On a robot's belt drive, a pulley sits on a split taper bush on a 16 mm keyed shaft. This part keeps bush and pulley from creeping off the shaft's end.

Datum: the bush's outer face, at the floor of a recess in the pulley 46 mm wide and 5.5 mm deep.
- The shaft ends 0.5 mm below the datum and has an M5 thread in its centre.
- Between the M5 screw's head and this part lies a toothed lock washer, 10 mm across and 0.6 mm thick.
- The bush's keyway reaches 10.3 mm from the axis. The key sits in a closed pocket in the shaft, which ends 4 mm short of the shaft's end.
- The sockets of two tightening screws in the bush begin 14.5 mm from the axis and must stay reachable.
- Load: allow 100 N along the shaft, with frequent reversals of the drive.

Dry indoor air; 600 a year.

A plain disc under an M5 screw is enough, provided that the screw is set in medium threadlocker: the reversals could work it loose, and the toothed washer alone is no sure lock. Because the shaft stops 0.5 mm short, the disc bears on the bush and not on the shaft, so the screw really holds the bush.

Its diameter is caught between two limits. At 22 mm it reaches 11 mm from the axis, covers the keyway's 10.3 mm and so bears on the bush there too, and stays 3.5 mm clear of the tightening screws' sockets. The bore is 5.5 mm for the M5. At 3 mm thick it bridges the 16 mm shaft bore stiffly and lies within the recess.

It is turned and parted from free-cutting bar, which gives the bore and both faces in one clamping. Tumbling takes off the burrs and blackening is enough protection in dry air.

CAD program (build123d, mm):

```python
"""End washer."""

from build123d import *

Z = Vector(0, 0, 1)
CUT = Mode.SUBTRACT
ABOVE = (Align.CENTER, Align.CENTER, Align.MIN)
CLEARANCE = {3: 3.4, 4: 4.5, 5: 5.5, 6: 6.6, 8: 9, 10: 11}
END_WASHER = (22, 3)


def seat(at, way, side=None):
    """A place whose z points along way: here, where a cylinder starts."""
    return Plane(at, x_dir=side, z_dir=way).location


def seats(points, way, side=None):
    return [seat(at, way, side) for at in points]


def rounds(points, way, d, length, mode=Mode.ADD):
    with Locations(*seats(points, way)):
        Cylinder(d / 2, length, align=ABOVE, mode=mode)


def disc(d, z0, z1, mode=Mode.ADD):
    rounds([(0, 0, z0)], Z, d, z1 - z0, mode)


with BuildPart() as part:
    disc(END_WASHER[0], 0, END_WASHER[1])
    disc(CLEARANCE[5], 0, END_WASHER[1], CUT)

result = part.part
```
